A tow tug holds its trolleys by a vertical pin that drops through the drawbar's eye and is drawn up again to let go. Heights are from the floor: the pin slides in two hardened bushes of 25 mm bore, one from z 160 to 222 and one from z 272 to 298, and the eye, 20 mm thick with a 35 mm hole, lies anywhere between them and may stand 11 mm off centre. A lifting arm with a hole for an M8 screw sits on the pin's top, its underside moving from z 299.5 when closed to z 389.5 when open, and then nothing may hang into the mouth; the proof pull is 7,200 N, grit from the floor gets in, and 60 pins are made a year.

The length follows from the open position: from the arm at z 389.5 down to the upper bush's lower edge at z 272 is 117.5 mm. Closed, the tip reaches z 182, so 31 mm of full cylinder bear in the lower bush.

With the eye midway, 7,200 N over the 50 mm mouth bends the pin with 90 N m. At 24.6 mm diameter that is 62 MPa, low for 42CrMo4. Wear decides the rest: the pin is turned, induction hardened, ground and hard chromed, because grit and a sliding eye would score soft steel. The 0.4 mm of play lets it slide freely.

The tip tapers to 12 mm over 8 mm. Its 6 mm radius enters a 35 mm hole that stands 11 mm aside and then draws it toward the middle.

An M8 thread, 16 mm deep, takes the arm's screw. Its core hole ends 6 mm above the mouth when the pin is closed, so the bent section stays solid.

The part in CadQuery (millimetres):

```python
"""Coupling pin: z = 0 is its tip, which stands 182 above the floor when closed and 272 when open."""

import math
import cadquery as cq


def tan(degrees):
    return math.tan(math.radians(degrees))


PITCH = {3: 0.5, 4: 0.7, 5: 0.8, 6: 1, 8: 1.25, 10: 1.5, 12: 1.75, 16: 2, 20: 2.5}
JAW_Z = (196, 298)
PIN_D = 25
BUSH_H = 26
PIN_STROKE = 90  # closed, the pin's cylinder bears on 31 of the lower bush, and reaches 6 into the lower jaw
PIN_PLAY = 0.4
PIN_THREAD = 16
PIN_TAPER = (12, 8)
LIFT_T = 10
LIFT_ROOM = 1.5
LIFT_Z = JAW_Z[1] + LIFT_ROOM + LIFT_T / 2 + PIN_STROKE


def drill_blind(body, d, depth, *places):
    """Blind tapped holes: the thread at its major diameter, and the core hole with its point beneath."""
    core, deep = (d - PITCH[d]) / 2, depth + 2 * PITCH[d] + 1
    section = [(0, 0), (d / 2, 0), (d / 2, -depth), (core, -depth), (core, -deep), (0, -deep - core / tan(59))]
    drill = cq.Workplane("XZ").polyline(section).close().revolve(360, (0, 0, 0), (0, 1, 0))
    for place in places:
        body = body.cut(drill.translate(place))
    return body


PIN_TIP = JAW_Z[1] - BUSH_H
PIN_L = LIFT_Z - LIFT_T / 2 - PIN_TIP

r = (PIN_D - PIN_PLAY) / 2
pin = (
    cq.Workplane("XZ")
    .polyline([(0, 0), (PIN_TAPER[0] / 2, 0), (r, PIN_TAPER[1]), (r, PIN_L - 1), (r - 1, PIN_L), (0, PIN_L)])
    .close()
    .revolve(360, (0, 0, 0), (0, 1, 0))
)
pin = drill_blind(pin, 8, PIN_THREAD, (0, 0, PIN_L))

result = pin
```
